The fork ends the robot's forearm and holds the bending wrist. Datum: bend axis and mid-plane.

- Forearm: face 240 mm behind, 70 mm pilot bore, four M5 screws on a 68 mm square, 4 mm pin 40 mm above centre. Four leads enter there.
- Wrist body: 54 mm wide, with a 56 mm square end; swings 140° each way. Five M4 screws on a 38 mm circle, driven from the right, tie it to its reducer.
- Reducer: seat 43 mm left, 68 mm flange, 54 mm body, eight M3 screws on a 61 mm circle.
- Right-hand bearing: 26 mm outside, 31 to 36 mm right.
- Two motors, 52 mm square and 68 mm long, on 46 × 74 × 3 mm sliding plates: one 105 mm behind, seat 43 mm left; one 165 mm behind, seat 27 mm right. Four M3 screws hold each plate, on 26 × 66 mm.
- Belt covers: one on a face 36 mm right, with five M3 screws; one on a face 52 mm left, with six.
- Lead clip's bracket: on the end of the fork's rear spigot, two M4 screws 14 mm apart.

At the forearm joint expect 170 N m of bending and 74 N m of torque. Keep it light. 400 a year.

The two motors fix the shape: laid across from opposite sides, 60 mm apart, they leave 8 mm between them, and the fork becomes a box round them with two cheeks in front. A hollow box with bosses is a casting, so I use aluminium A356 in sand, on two cores: one fills the box and leaves through the side windows and the rear mouth, the other shapes the gap between the cheeks and leaves at the front. Walls are about 7 mm.

The cheeks stand 59 mm apart, 1.5 mm clear of the square end on each side. The bevelled throat lets it pass with 2.5 mm to spare at 140°.

Reducer and far bearing must share one axis. Both seats are bored from the left in one set-up, the 26 mm one through the 54 mm one. Five 8 mm holes in the right cheek let a key reach the wrist body's screws.

At the rear a 70 mm spigot centres the fork and four M5 threads hold it. The fork rolls with the forearm, so the bending of 170 N m can also act across the square's 96 mm diagonal, where it puts 170/0.096 = 1,770 N on one screw. Recesses 9 mm deep take the motor plates.

The part in CadQuery (millimetres):

```python
"""Wrist fork."""

import math
import cadquery as cq

PITCH = {3: 0.5, 4: 0.7, 5: 0.8, 6: 1, 8: 1.25, 10: 1.5, 12: 1.5, 16: 1.5, 25: 1.5}
LEAD = 0.5  # lead-in chamfer of seats and spigots
FIT = 0.03  # a pilot's clearance, taken off the shaft
MARK = 4  # each joint has a notch of this width on both of its links; at the joint's zero a blade drops into the pair
POINT = 140  # drill point
DRAFT = 1
STOCK = 3  # machining stock on castings
MIDDLE = [(0, 0)]


def right(y, x=0):
    return cq.Plane((x, y, 0), (1, 0, 0), (0, -1, 0))


def left(y, x=0):
    return cq.Plane((x, y, 0), (1, 0, 0), (0, 1, 0))


def rear(x):
    return cq.Plane((x, 0, 0), (0, -1, 0), (-1, 0, 0))


def polar(r, angle):
    return r * math.cos(math.radians(angle)), r * math.sin(math.radians(angle))


def ring(pcd, count, start=0):
    return [polar(pcd / 2, start + 360 * k / count) for k in range(count)]


def span(x0, x1, y0, y1, *radius):
    return [(x0, y0, *radius), (x1, y0, *radius), (x1, y1, *radius), (x0, y1, *radius)]


def grid(width, height, *radius):
    return span(-width / 2, width / 2, -height / 2, height / 2, *radius)


def flipped(points):
    return [(x, -y, *rest) for x, y, *rest in points][::-1]


def corners_of(points):
    """Each corner of a closed outline, with the directions in which it is reached and left, and its radius if it has one."""
    out = []
    for a, b, c in zip(points[-1:] + points[:-1], points, points[1:] + points[:1]):
        before, corner, after = (cq.Vector(p[0], p[1], 0) for p in (a, b, c))
        out.append((corner, (corner - before).normalized(), (after - corner).normalized(), b[2:]))
    return out


def inset(points, by, least=2):
    """The anticlockwise outline that lies so far inside, with its corner radii."""
    out = []
    for b, u, v, radius in corners_of(points):
        corner = b + cq.Vector(-u.y - v.y, u.x + v.x, 0) * (by / (1 + u.dot(v)))
        out.append((corner.x, corner.y, *(max(r - math.copysign(1, u.cross(v).z) * by, least) for r in radius)))
    return out


BEND_OD = 68
BEND_BODY = 54
BEND_CASE_RING, BEND_OUTPUT_RING = ring(61, 8, 22.5), [polar(19, a) for a in (-30, 30, 90, 150, 210)]
TWIST_SQUARE = 56
TWIST_CENTRES = 165
BEND_CENTRES = 105
SLIP = 0.01
CHEEK_BEARING_OD = 26
LEAD_CLIP_SIZE, LEAD_CLIP_SCREW = 12, 13.5  # a rubber-lined P-clip: its bore, and the screw's distance from its middle
CLIP_BAND, CLIP_LINER = 0.8, 1.5  # thicknesses
LEAD_STAY_HOLES, LEAD_STAY_M, LEAD_STAY_CLIP = [(-11, -7), (-11, 7)], 4, 6.5  # the clip's bracket; the last: where its leg takes the clip's screw
LEAD_CLIP_AXIS = LEAD_CLIP_SIZE / 2 + CLIP_LINER + CLIP_BAND

ROOT_PILOT = (70, 4)
FORK_REAR = -240
COLLAR_OD, COLLAR_SCREWS, COLLAR_DOWEL = 86, grid(68, 68), [(0, 40)]
FOREARM_PIN = 4  # at each end a pilot centres the tube, and this diamond pin clocks it
FORK_RIGHT, FORK_LEFT, FORK_HIGH, FORK_GAP, FORK_THROAT, FORK_BLOCK = -36, 52, 47, 29.5, -64, -219
BEND_SWING, THROAT_PLAY, FORK_WALL = 140, 3, 7  # the throat is bevelled so that the wrist body swings so far to each side
BULGE_X, BULGE_R, NOSE_RIGHT, NOSE_LEFT = -38, 50, 31, 41
FORK_WINDOW, PLUG_NOTCH = span(-196, -74, -29, 29, 7), span(-209, -180, -12, 12, 6)
PLUG_ROOM = span(-142, -100, 0, FORK_HIGH - FORK_WALL, 8)
TWIST_MOTOR_Y = -27
BEND_MOTOR_Y = 43
MOTOR_PLATE = (46, 74)
MOTOR_PLATE_SLOTS = grid(26, 66)
MOTOR_RECESS = grid(MOTOR_PLATE[0] - 4, MOTOR_PLATE[1] - 8)
COVER_REAR = -170
RIGHT_COVER_HOLES = [(x, y) for x in (COVER_REAR, -76) for y in (-42, 42)] + [(24, 0)]
LEFT_COVER_HOLES = [(x, y) for x in (COVER_REAR, -95) for y in (-42, 42)] + [(-22, -38.5), (-22, 38.5)]
WRIST_MARK_ANGLE = 45
FORK_BACK = rear(FORK_REAR)
LEAD_STAY_FACE = cq.Plane((FORK_REAR - ROOT_PILOT[1], LEAD_CLIP_SCREW - LEAD_STAY_CLIP, -LEAD_CLIP_AXIS), (0, 0, 1), (-1, 0, 0))
FORK_SILL = -14  # the bore in the spigot has a flat floor, under which the lead stay's screws stand
FORK_RIGHT_FACE = right(FORK_RIGHT)
TWIST_RECESS = right(TWIST_MOTOR_Y, -TWIST_CENTRES)
FORK_LEFT_FACE = left(FORK_LEFT)
BEND_RECESS = left(BEND_MOTOR_Y, -BEND_CENTRES)


def outline(points, plane):
    """A closed wire through points; a third number rounds that corner."""
    corners = []
    for b, u, v, radius in corners_of(points):
        if radius:
            r, half = radius[0], u.getAngle(v) / 2
            start, end = b - u * (r * math.tan(half)), b + v * (r * math.tan(half))
            middle = b + (v - u).normalized() * (r / math.cos(half) - r)
            corners.append([(p.x, p.y) for p in (start, middle, end)])
        else:
            corners.append([(b.x, b.y)])
    wire = cq.Workplane(plane).moveTo(*corners[0][-1])
    for start, *arc in corners[1:] + corners[:1]:
        wire = wire.lineTo(*start)
        if arc:
            wire = wire.threePointArc(*arc)
    return wire.close()


def grown(corners, radius, plane):
    """A closed wire around all that lies within radius of a convex outline."""
    return outline(inset([(x, y, 0) for x, y in corners], -radius) if radius else corners, plane)


def oval(a, ra, b, rb, plane):
    """Two circles and their outer tangents."""
    way = math.degrees(math.atan2(b[1] - a[1], b[0] - a[0]))
    open_by = math.degrees(math.acos((ra - rb) / math.dist(a, b)))

    def at(c, r, angle):
        x, y = polar(r, way + angle)
        return c[0] + x, c[1] + y

    return (
        cq.Workplane(plane)
        .moveTo(*at(a, ra, open_by))
        .threePointArc(at(a, ra, 180), at(a, ra, -open_by))
        .lineTo(*at(b, rb, -open_by))
        .threePointArc(at(b, rb, 0), at(b, rb, open_by))
        .close()
    )


def turned(profile, plane, points=MIDDLE):
    """Solids of revolution about the plane's normal, one at each point, from (radius, height) points."""
    body = outline(profile, right(0)).revolve(360, (0, 0, 0), (0, 1, 0)).val()
    return cq.Workplane(plane).pushPoints(points).eachpoint(lambda at: body.moved(at), True)


def lofted(base, end):
    return cq.Workplane(obj=cq.Solid.makeLoft([base.val(), end.val()]))


def lean(height, taper=DRAFT):
    """How far a drafted wall comes in over its height."""
    return height * math.tan(math.radians(taper))


def drawn(points, near, far=0):
    """An outline in x and z, drawn with draft from the parting y = 0 to -near and +far."""
    body = lofted(outline(points, right(0)), outline(inset(points, lean(near)), right(-near)))
    if far:
        points = flipped(points)
        body = body.union(lofted(outline(points, left(0)), outline(inset(points, lean(far)), left(far))))
    return body


def point_of(d):
    return d / 2 / math.tan(math.radians(POINT / 2))


def flat(plane, corners, radius=0, rise=8):
    """What is cut off a faced area or out of a pocket: its corners, grown by radius."""
    return grown(corners, radius, plane).extrude(rise)


def seat(plane, steps, rise=8):
    """A stepped bore: (diameter, depth) each, with lead-in chamfers."""
    profile = [(0, rise), (steps[0][0] / 2 + LEAD, rise)]
    mouth = 0
    for d, floor in steps:
        profile += [(d / 2 + LEAD, -mouth), (d / 2, -mouth - LEAD), (d / 2, -floor)]
        mouth = floor
    return turned(profile + [(0, -mouth)], plane)


def spigot(plane, d, height, around):
    """What is cut away around a pilot that stands on a faced ring."""
    return turned([(0, height), (d / 2 - LEAD, height), (d / 2, height - LEAD), (d / 2, 0), (around / 2, 0), (around / 2, height + 8), (0, height + 8)], plane)


def drilled(plane, points, d, depth, sink):
    """Drilled holes; sink: a counterbore's (diameter, depth)."""
    mouth = [(sink[0] / 2, 1), (sink[0] / 2, -sink[1]), (d / 2, -sink[1])]
    return turned([(0, 1), *mouth, (d / 2, -depth - 0.5), (0, -depth - 0.5 - point_of(d))], plane, points)


def reamed(plane, points, d, depth):
    pilot = depth + 1
    return turned([(0, 1), (d / 2, 1), (d / 2, -depth), (d / 2 - 0.1, -depth), (d / 2 - 0.1, -pilot), (0, -pilot - point_of(d - 0.2))], plane, points)


def tapped(plane, points, m, depth, through=False):
    core, pilot = m - PITCH[m], depth + 2 * PITCH[m]
    end = [(0, -depth)] if through else [(core / 2, -depth), (core / 2, -pilot), (0, -pilot - point_of(core))]
    return turned([(0, 1), (m / 2, 1), (m / 2, -depth), *end], plane, points)


def fork_skin():
    near, far = STOCK - FORK_RIGHT, FORK_LEFT + STOCK
    block = drawn(span(FORK_REAR - 3.5, FORK_BLOCK, -FORK_HIGH, FORK_HIGH), COLLAR_OD / 2).faces("<Y").edges("|X").fillet(3.5)
    by = lean(near - FORK_GAP, 2)
    right_cheek = lofted(
        oval((BULGE_X, 0), BULGE_R, (0, 0), NOSE_RIGHT, right(-FORK_GAP)),
        oval((BULGE_X, 0), BULGE_R - by, (0, 0), NOSE_RIGHT - by, right(-near)),
    )
    by = lean(far - FORK_GAP)
    left_cheek = lofted(
        oval((BULGE_X, 0), FORK_HIGH - 0.4, (0, 0), NOSE_LEFT, left(FORK_GAP)),
        oval((BULGE_X, 0), FORK_HIGH - 0.4 - by, (0, 0), NOSE_LEFT - by, left(far)),
    )
    root = turned([(0, 0), (ROOT_PILOT[0] / 2 + STOCK, 0), (ROOT_PILOT[0] / 2 + STOCK, ROOT_PILOT[1] + 2), (0, ROOT_PILOT[1] + 4)], FORK_BACK)
    return (
        drawn(span(FORK_REAR - 3.5, BULGE_X, -FORK_HIGH, FORK_HIGH), near, far)
        .union(block)
        .union(right_cheek)
        .union(left_cheek)
        .union(root)
    )


def throat(wall):
    """The gap between the cheeks as seen from the side, or with a wall the metal behind it too."""
    (cos, sin), off, x = polar(1, 180 - BEND_SWING), TWIST_SQUARE / 2 + THROAT_PLAY + wall, FORK_THROAT - 0.5 - wall
    upper = [(65, 72, 5), (-(72 * cos + off) / sin, 72, 5), (x, (-x * sin - off) / cos, 12)]
    return upper + flipped(upper)


def fork_room():
    mouth = turned([(0, -46), (27, -46), (27, 34), (0, 36)], FORK_BACK).intersect(
        drawn(span(FORK_REAR - 50, FORK_REAR + 50, FORK_SILL, FORK_HIGH), 30, 30)
    )
    return (
        outline(span(FORK_BLOCK - 1, -72, FORK_WALL - FORK_HIGH, FORK_HIGH - FORK_WALL, 8), right(TWIST_MOTOR_Y + 11))
        .extrude(TWIST_MOTOR_Y - BEND_MOTOR_Y + 22)
        .faces("|Y")
        .edges()
        .fillet(4)
        .union(outline(PLUG_ROOM, right(FORK_RIGHT + FORK_WALL)).extrude(-20))
        .union(drawn(FORK_WINDOW, 60, 76))
        .union(drawn(PLUG_NOTCH, 10, 76))
        .union(mouth)
        .cut(outline(throat(FORK_WALL), right(FORK_GAP + 5)).extrude(110))
        .union(drawn(throat(0), FORK_GAP, FORK_GAP))
    )


fork = fork_skin().cut(fork_room())

fork = (
    fork.cut(spigot(FORK_BACK, ROOT_PILOT[0] - FIT, ROOT_PILOT[1], 146))
    .cut(tapped(FORK_BACK, COLLAR_SCREWS, 5, 15))
    .cut(reamed(FORK_BACK, COLLAR_DOWEL, FOREARM_PIN, 6))
    .cut(tapped(LEAD_STAY_FACE, LEAD_STAY_HOLES, LEAD_STAY_M, 9))
)

# a zero mark: a slot that runs out of the rim, between two radii
cheek_mark = oval(
    polar(NOSE_RIGHT, WRIST_MARK_ANGLE), MARK / 2, polar(NOSE_RIGHT + 3, WRIST_MARK_ANGLE), MARK / 2, right(FORK_RIGHT + FORK_WALL)
).extrude(FORK_WALL + 1)

fork = (
    fork.cut(flat(FORK_RIGHT_FACE, span(FORK_BLOCK + 1, 40, -55, 55)))
    .cut(flat(TWIST_RECESS, MOTOR_RECESS, 5, 12))
    .cut(tapped(TWIST_RECESS, MOTOR_PLATE_SLOTS, 3, 6.5))
    .cut(seat(FORK_RIGHT_FACE, [(CHEEK_BEARING_OD + SLIP, 8)]))  # the bend axis's floating bearing; the bend reducer's own locates the wrist body
    .cut(cheek_mark)
    .cut(drilled(FORK_RIGHT_FACE, BEND_OUTPUT_RING, 8, FORK_WALL, (9.5, 1)))  # rubber plugs keep dust from the belt
    .cut(tapped(FORK_RIGHT_FACE, RIGHT_COVER_HOLES[:2], 3, 8))
    .cut(tapped(FORK_RIGHT_FACE, RIGHT_COVER_HOLES[2:], 3, FORK_WALL, True))
)

fork = (
    fork.cut(flat(FORK_LEFT_FACE, span(FORK_REAR - 10, 48, -54, 54)))
    .cut(flat(BEND_RECESS, MOTOR_RECESS, 5, 12))
    .cut(tapped(BEND_RECESS, MOTOR_PLATE_SLOTS, 3, 6.5))
    .cut(seat(FORK_LEFT_FACE, [(BEND_OD + 1, FORK_LEFT - BEND_MOTOR_Y), (BEND_BODY, 24)]))
    .cut(tapped(left(BEND_MOTOR_Y), BEND_CASE_RING, 3, 8))
    .cut(tapped(FORK_LEFT_FACE, LEFT_COVER_HOLES, 3, 8))
)

result = fork
```
